Behind the rear roller brush of a floor scrubber, a full-width tray has to catch the wet grit that the brush throws back, and slide out to the left by hand for emptying. From the brush's axis, the brush has a radius of 80 mm and the floor lies 80 mm below; two 10 mm rods run across the deck, centred 94.5 mm behind and 46.6 mm below, and 185 mm behind and 19 mm above. The deck's end plates stand 816 mm apart inside, the left one is 4.8 mm thick and has an opening from 83 to 202 mm behind the axis and up to 29 mm above it, a separate face is welded to the tray's left end, the shut side blade stands 2 mm outside that face's handle and keeps the tray from sliding out, and 300 trays are made a year.

The two rods can be both rails and support, so the tray needs no runners. I fold it from 3.04 mm stainless 304, which stands wet grit and detergent uncoated.

The front lip slopes at 30° and lies on the front rod. The tray's weight makes it slide rearward down that slope, until its back wall meets the rear rod and the flange on top rests there. It so sits on both rods without a catch.

The lip's edge stays about 15 mm from the bristles. The underside is 58 mm below the axis, which leaves 22 mm to the floor. Nine 6 mm holes along the bottom let water out and keep the coarse dirt in.

An upright wall stands at the right end, 2 mm short of the end plate. It is a flat piece of the same sheet, welded on along the lip, the bottom and the back wall. A wall folded up from the bottom would leave a slot 8 mm wide at the back wall and one up to 9 mm wide at the lip, and dirt that the 6 mm holes hold back could fall out there. The left end is left open for the face, and the tray runs out flush with the outside of the left plate.

The model, in build123d:

```python
"""Hopper. x points left from the deck's middle, y to the rear and z up; the brush's axis lies at y = 100, z = 126."""

import math
from build123d import *

X = Vector(1, 0, 0)
Z = Vector(0, 0, 1)
THIN, SHEET, PLATE, RAIL_T, HEAVY = 1.9, 3.04, 4.76, 7.94, 9.53  # stock gauges
BEND_R = {THIN: 2, SHEET: 4, PLATE: 5, RAIL_T: 12, HEAVY: 15}
DECK_X = 408
DECK_OUT = DECK_X + PLATE
HOPPER = [(188, 89), (224, 68), (280, 68), (280, 150), (300, 150)]
HOPPER_GAP = 2


def outline(corners, radius=0):
    """A closed sketch through corners (u, v) or (u, v, radius)."""
    points, edges, ends = [Vector(c[0], c[1]) for c in corners], [], []
    for k, (corner, p) in enumerate(zip(corners, points)):
        r = corner[2] if len(corner) > 2 else radius
        a, b = (points[k - 1] - p).normalized(), (points[(k + 1) % len(points)] - p).normalized()
        half = math.radians(a.get_angle(b)) / 2
        ends.append((p + a * (r / math.tan(half)), p + (a + b).normalized() * (r / math.sin(half) - r), p + b * (r / math.tan(half))) if r else (p, p, p))
    for k, (start, middle, end) in enumerate(ends):
        assert (start - ends[k - 1][2]).dot(points[k] - points[k - 1]) > -1e-6, f"radii overlap before {corners[k]}"
        if (ends[k - 1][2] - start).length > 1e-6:
            edges.append(Edge.make_line(ends[k - 1][2], start))
        if start != end:
            edges.append(Edge.make_three_point_arc(start, middle, end))
    face = Face(Wire(edges))
    return face if face.normal_at().Z > 0 else -face


def across(sketch, x0=-600, x1=600):
    """A side view (y, z) drawn out along x."""
    return Solid.extrude(Plane.YZ.offset(x0) * sketch, X * (x1 - x0))


def beside(line, by):
    """An open line of corners moved to its left, with radii that stay concentric."""
    points, out = [Vector(c[0], c[1]) for c in line], []
    ways = [(b - a).normalized() for a, b in zip(points, points[1:])]
    for corner, p, a, b in zip(line, points, ways[:1] + ways, ways + ways[-1:]):
        q = p + Z.cross(a + b) * (by / (1 + a.dot(b)))
        out.append((q.X, q.Y, *(r - math.copysign(1, a.cross(b).Z) * by for r in corner[2:])))
    return out


def folded(line, t):
    """The section of a bent sheet: line is one face, the metal lies on its left, and corners without a radius get the brake's."""
    turns = [(Vector(*b[:2]) - Vector(*a[:2])).cross(Vector(*c[:2]) - Vector(*b[:2])).Z for a, b, c in zip(line, line[1:], line[2:])]
    line = [line[0], *(c if len(c) > 2 else (*c, BEND_R[t] + t * (turn > 0)) for c, turn in zip(line[1:], turns)), line[-1]]
    return outline([*line, *beside(line, t)[::-1]])


def bore(d, start, way, depth):
    return Solid.make_cylinder(d / 2, depth, Plane(tuple(start), z_dir=way))


end, low = HOPPER_GAP + SHEET - DECK_X, HOPPER[1][1]
lip, heel, corner, *_ = beside(HOPPER, SHEET / 2)  # the end wall is welded on, and laps half the sheet's thickness
front, top, bend = 208, 145, BEND_R[SHEET] + SHEET / 2
foot = lip[1] + (front - lip[0]) * (heel[1] - lip[1]) / (heel[0] - lip[0])
with BuildPart() as hopper:
    add(across(folded(HOPPER, SHEET), end, DECK_OUT))
    extrude(Plane.YZ.offset(HOPPER_GAP - DECK_X) * outline([(front, foot), (*heel, bend), (*corner, bend), (corner[0], top), (front, top, 3)]), SHEET)
    add([bore(6, (x, 250, low), Z, SHEET) for x in range(-320, 321, 80)], mode=Mode.SUBTRACT)

result = hopper.part
```
